At each end of its stroke a cylinder's piston must stop softly against the cover, 3 mm short of metal. Design the stop that sits on the piston's face, 31.2 mm across, round a 9.96 mm neck.

A 16 mm sleeve stands on the same neck, with its flat underside held 1.7 mm off the piston's face. Trapped air must not leak under it to the neck. The cover's landing face is flat from 19.4 to 31.3 mm across. In it, centred 12.9 mm from the axis, is an air hole with a 3.2 mm countersink that must never be shut off. Supply air enters inside the 19.4 mm edge and must reach the whole piston at rest.

The stop takes 965 N at 12 bar and 0.3 J per landing, at -10 to 70 °C. Two go in each of 50,000 cylinders a year.

TPU is springy and tough enough to be struck millions of times, and it moulds in one piece with its seal.

A web 1.3 mm thick reaches in under the sleeve, which holds the bumper on. A round bead on the web, 12 mm across, stands 2 mm off the piston's face. The sleeve squeezes it by 0.3 mm, and that closes the leak path to the neck.

Outside the sleeve, six pads rise to 3 mm between 19.5 and 26.5 mm across. They cover 200 mm², so 965 N makes 4.8 MPa. Their rim, at a radius of 13.25 mm, stops short of the countersink's outer edge at 14.5 mm, so the air hole stays open.

Notches 2.5 mm wide and 1.7 mm deep between the pads give supply air 25.5 mm² of passage while the pads are not squeezed. How far the pads give under 0.3 J needs a test.

The model, in FreeCAD:

```python
"""Bumper. z = 0 on the piston's face. The sleeve holds its web; notches between the pads let air onto the piston at rest."""

import FreeCAD as App
import Part
from FreeCAD import Vector

BUMPER_D, BUMPER_H, BUMPER_WEB, PAD_BORE, PADS, NOTCH_W = 26.5, 3, 1.3, 19.5, 6, 2.5
BEAD_D, BEAD_H = 12, 0.7  # on the bumper's web; it seals the sleeve to the piston
NECK_SEAT_D = 10

notch = Part.makeBox(
    2 * NOTCH_W,
    NOTCH_W,
    BUMPER_H,
    Vector((PAD_BORE + BUMPER_D) / 4 - NOTCH_W, -NOTCH_W / 2, BUMPER_WEB),
)
notches = [
    notch.rotated(Vector(0, 0, 0), Vector(0, 0, 1), (i + 0.5) * 360 / PADS)
    for i in range(PADS)
]
bead = Part.makeTorus(BEAD_D / 2, BEAD_H, Vector(0, 0, BUMPER_WEB))

neck_seat = Part.makeCylinder(NECK_SEAT_D / 2, BUMPER_H)
pad_bore = Part.makeCylinder(PAD_BORE / 2, BUMPER_H, Vector(0, 0, BUMPER_WEB))

bumper = Part.makeCylinder(BUMPER_D / 2, BUMPER_H).cut(neck_seat).cut(pad_bore)
for notch in notches:
    bumper = bumper.cut(notch)
bumper = bumper.fuse(bead).removeSplitter()

result = bumper
Part.show(result)
```
